- Job: the axle of a press roller in a pedal tester, and the only link between two swing arms. The left arm is driven; the right one turns freely and must be carried along.
- Held at each end in a block with a 16.02 mm bore, 28 mm deep. The blocks' outer faces are 326 mm apart. Each has an M6 lock screw 21 mm in from its outer face.
- The roller turns on two polymer bushes, bore 16.08 mm, centred 120 mm either side of the middle. Over the bushes' flanges it measures 254 mm, and it must not wander sideways.
- Load: at worst 500 N across the roller, 34 mm left of the middle.
- Clean and dry, no lubrication. 12 a year.

The right arm gives little support, so I size the bar as if the left block held everything. The 500 N splits into 321 N on the left bush and 179 N on the right. At the left clip groove that makes about 47 N m, or 136 MPa on the 15.2 mm root. Hardened shaft steel carries this, and its hard, ground surface is what dry polymer bushes want to run on.

Ground 16 mm shafting fits bores and bushes as bought. The lathe only faces it to 326 mm, chamfers the ends and cuts two circlip grooves, 127.2 mm from the middle. They keep the roller in place with about 0.3 mm of play a side: 0.2 mm to the groove, and 0.1 mm that the 1 mm clip can shift in it.

A flat, 1 mm deep and 10 mm long, is milled 142 mm from the middle at each end. The lock screws bear there, so the bar can't turn in the blocks and a screw's burr can't jam it in the bore.

CAD program (CadQuery, mm):

```python
"""Crossbar."""

import cadquery as cq

ARM_IN = 165
LINK_PAD = 2
BLOCK_SET = 21
BAR_D = 16
ROLLER_HALF = 126
BUSH_FLANGE = 1
BAR_HALF, BAR_FLAT, FLAT_L = ARM_IN - LINK_PAD, 7, 10
CLIP_16 = (15.2, 1.1)

CLIP_AT = ROLLER_HALF + BUSH_FLANGE + 0.2

r, groove = BAR_D / 2, CLIP_16[0] / 2
end = [(r, CLIP_AT), (groove, CLIP_AT), (groove, CLIP_AT + CLIP_16[1]), (r, CLIP_AT + CLIP_16[1]), (r, BAR_HALF - 0.5), (r - 0.5, BAR_HALF), (0, BAR_HALF)]
bar = (
    cq.Workplane("XZ")
    .polyline(end + [(x, -z) for x, z in end[::-1]])
    .close()
    .revolve(360, (0, 0), (0, 1))
)

# flats for the lock screws
flats = (
    cq.Workplane("XZ", origin=(0, BAR_FLAT, 0))
    .pushPoints([(0, BLOCK_SET - BAR_HALF), (0, BAR_HALF - BLOCK_SET)])
    .rect(2 * BAR_D, FLAT_L)
    .extrude(-r)
)

result = bar.cut(flats)
```
